Design the arm that links a prosthesis's elbow hinge to its upper-arm cuff and houses the drive spring. Datum: hinge axis and hinge plate face (z = 0); x to the hand, y to the elbow's crook, z to the limb, elbow straight.

It turns on a 12.84 mm sleeve, between z = 0 and a drum shoulder at −7.8. The drum is 37 mm across. Its 1.5 mm cord leaves along −x at y = −9, z = −12.75, into a spring 16 mm across and 75 mm long as fitted. Behind that sits a 16.2 × 7 mm plunger, stopped by two 2 mm pins, 18 mm long and 14.6 mm apart.

Stops: a bracket face at y = −0.4, x = 13 to 18.4; at 120°, a face 10.1 mm from the axis on the crook side.

The cuff's strap lies on z = −3, centred on x = −86, with a ring 32.5 mm wide. From y = −21.5 it curves to the limb at 33 mm radius, with M3 screws 1° and 16° round.

Spring: 205 N always, 435 N at worst. Cuff: 45 N. Sweat. 120 yearly.

Pivot, spring case and cuff seat lie in three planes, so I print them as one piece in ABS. It is printed solid on its inner face. The layers then run along the case, and the spring does not pull them apart.

The arm is 7.6 mm thick, with 0.1 mm of play at each face, and its 13 mm pivot is reamed. A heel reaching x = 18 meets the bracket when the elbow is straight; the crook side, 10 mm from the axis, meets it at 120°.

The case starts 20 mm from the axis, clear of the drum. It is 21 mm across with a 16.5 mm bore. At rest the spring stretches its wall with about 205 N / 130 mm² = 1.6 MPa; creep needs a test. The mouth widens to 24 mm, so each pin has about 5 mm of plastic at both ends.

The head is 11 mm thick and follows the cuff's curve for 24°, with room for two M3 inserts in holes 7.5 mm deep.

CAD program (build123d, mm):

```python
"""Cuff stay. Turns on the drum's sleeve. Its case houses the relief spring, and its head carries the band."""

from build123d import *

LUG_PRESS = -0.02  # hole in plastic that grips a thin pin
SLIP = 0.1  # play between the arm and its neighbours
GAP = 0.4  # between printed faces that move
LEAD = 0.3  # lead-in chamfer
FAR = 150  # a cut right through
INSERT_D, INSERT_DEPTH = {2.5: 3.5, 3: 4, 4: 5}, {2.5: 6, 3: 7.5}  # holes for heat-set inserts
LINK_PIN = 2
SHEAVE_D = 11
SHEAVE_ROOT = 9
SHEAVE_W = 3.3
CORD_D = 1
STAY_Z = (-7.7, -0.1)
STAY_W = 20
STAY_HEEL = (18, 0.5)
DRUM_R = 18
SPOOL_R = 9
DRUM_SLEEVE = 13
CORD_HOLE = 2
RELIEF_SPRING = dict(wire=2.6, outer=16, active_coils=16, free_length=92, fitted_length=75)
CASE_D, CASE_BORE, CASE_NOSE, CASE_FLOOR, CASE_EDGE = 21, 16.5, 20, 24, 4
CASE_MOUTH = (24, 9)
CASE_PIN_AT = 7.3
PLUNGER_L = 7
BAND_X, BAND_W, BAND_START, BAND_SIDE = -86, 30, (-6.5, -3), 15
BAND_BENDS = [(33, 75, 4), (76, 51, 0)]  # over the strap: radius, angle, flat after it
LOOP_WIRE = 2.5
HEAD_T, HEAD_W, HEAD_WRAP, HEAD_EDGE, BAND_SCREW_ANGLES = 11, 24, 24, 4, (1, 16)


def block(x, y, z):
    """A box between the limits x, y and z."""
    return Solid.make_box(*(abs(b - a) for a, b in (x, y, z)), Plane((min(x), min(y), min(z))))


def rod(d, start, end, at=(0, 0), plane=Plane.XY):
    """A cylinder along the plane's normal."""
    return plane.location * Pos(*tuple(at)[:2], min(start, end)) * Solid.make_cylinder(d / 2, abs(end - start))


def both(width):
    return -width / 2, width / 2


def outline(points):
    """A flat face through the points."""
    face = Face(Wire.make_polygon([Vector(p) for p in points]))
    return face if face.normal_at().Z > 0 else -face


def patch(x, y):
    return outline([(x[0], y[0]), (x[1], y[0]), (x[1], y[1]), (x[0], y[1])])


CORD_Z = STAY_Z[0] - SLIP - SHEAVE_W / 2
CUFF = Location(Plane((BAND_X, *BAND_START), x_dir=(0, -1, 0), z_dir=(-1, 0, 0)))
BAND_SCREWS = [Pos(BAND_SIDE, BAND_BENDS[0][0]) * Rot(0, 0, angle) * Pos(0, -BAND_BENDS[0][0]) * Rot(-90, 0, 0) for angle in BAND_SCREW_ANGLES]
SPOOL_Z = CORD_Z - SHEAVE_W
DRUM_RIM = 2 * DRUM_R + SHEAVE_D - SHEAVE_ROOT - CORD_D
CASE = Pos(0, -SPOOL_R, SPOOL_Z) * Rot(0, -90, 0)
PLUNGER_Z = CASE_FLOOR + RELIEF_SPRING["fitted_length"]
CASE_PIN_Z = PLUNGER_Z + PLUNGER_L + LINK_PIN / 2
CASE_END = CASE_PIN_Z + CASE_MOUTH[1] / 2
CASE_PINS = [CASE * Pos(0, side * CASE_PIN_AT, CASE_PIN_Z) * Rot(0, -90, 0) for side in (1, -1)]


def course(flat, bends, depth, start=Location()):
    """Edges of a strip's face that lies depth inside the course: a flat, then (radius, angle, flat) in turn, negative for a bend outward. Also where it ends."""
    edges, here = [], start
    for radius, angle, length in [(0, 0, flat), *bends]:
        stations = [here * Pos(0, radius) * Rot(0, 0, angle * k / 2) * Pos(0, -radius) for k in range(3)]
        if angle:
            edges.append(Edge.make_three_point_arc(*((s * Pos(0, depth)).position for s in stations)))
        here = stations[2] * Pos(length, 0)
        if length:
            edges.append(Edge.make_line(*((s * Pos(0, depth)).position for s in (stations[2], here))))
    return edges, here


def strip(flat, bends, depths, start=Location()):
    """End view of a bent strip between two depths."""
    outer, inner = (course(flat, bends, depth, start)[0] for depth in depths)
    return Face(Wire([*outer, *inner, Edge.make_line(outer[0] @ 0, inner[0] @ 0), Edge.make_line(outer[-1] @ 1, inner[-1] @ 1)]))


band_edge, wide = BAND_X + (BAND_W + LOOP_WIRE) / 2 + GAP, -DRUM_RIM / 2
with BuildPart() as head:
    extrude(strip(BAND_SIDE + STAY_W / 2 - BAND_START[0], [(BAND_BENDS[0][0], HEAD_WRAP, 0)], (-HEAD_T, 0), Pos(BAND_START[0] - STAY_W / 2, 0)),
            amount=HEAD_W / 2, both=True)
    outside = [e for e in head.edges() if e.distance_to(Wire(course(BAND_SIDE + HEAD_W, BAND_BENDS, 0, Pos(-HEAD_W, 0))[0]).moved(Pos(0, 0, e.center().Z))) > 1]
    fillet(outside, HEAD_EDGE)
with BuildPart() as case:
    add(rod(CASE_D, CASE_NOSE, CASE_END))
    fillet(case.edges().sort_by(Axis.Z)[0], CASE_EDGE)
    add(rod(CASE_MOUTH[0], CASE_END - CASE_MOUTH[1], CASE_END))
    chamfer(case.edges().filter_by(GeomType.CIRCLE).group_by(SortBy.RADIUS)[-1], 1)
with BuildPart() as stay:
    with BuildSketch(Plane.XY.offset(STAY_Z[0])):  # wide behind the drum; the heel stops the elbow straight
        add(outline([(0, -STAY_W / 2), (-DRUM_SLEEVE, wide), (-CASE_FLOOR - CASE_EDGE, wide), (band_edge, -SPOOL_R), (BAND_X, -SPOOL_R),
                     (BAND_X, STAY_W / 2 - SLIP), (0, STAY_W / 2)]))
        add(patch((0, STAY_HEEL[0]), (-STAY_W / 2, -STAY_HEEL[1])))
        Circle(STAY_W / 2)
    extrude(amount=STAY_Z[1] - STAY_Z[0])
    chamfer(stay.faces().filter_by(Axis.Z).edges(), 2 * LEAD)
    add(CASE * case.part)
    add(block((2 * BAND_X - band_edge, band_edge), both(FAR), (BAND_START[1], FAR)), mode=Mode.SUBTRACT)
    add(CUFF * head.part)
    Hole(DRUM_SLEEVE / 2)
    with Locations(CASE):
        add(rod(CASE_BORE, CASE_FLOOR, CASE_END), mode=Mode.SUBTRACT)
        add(rod(2 * CORD_HOLE, 0, CASE_FLOOR), mode=Mode.SUBTRACT)
    with Locations(*CASE_PINS):
        add(rod(LINK_PIN + LUG_PRESS, *both(CASE_MOUTH[0])), mode=Mode.SUBTRACT)
    with Locations(*(CUFF * place for place in BAND_SCREWS)):
        add(rod(INSERT_D[3], -INSERT_DEPTH[3], 1), mode=Mode.SUBTRACT)

result = stay.part
```
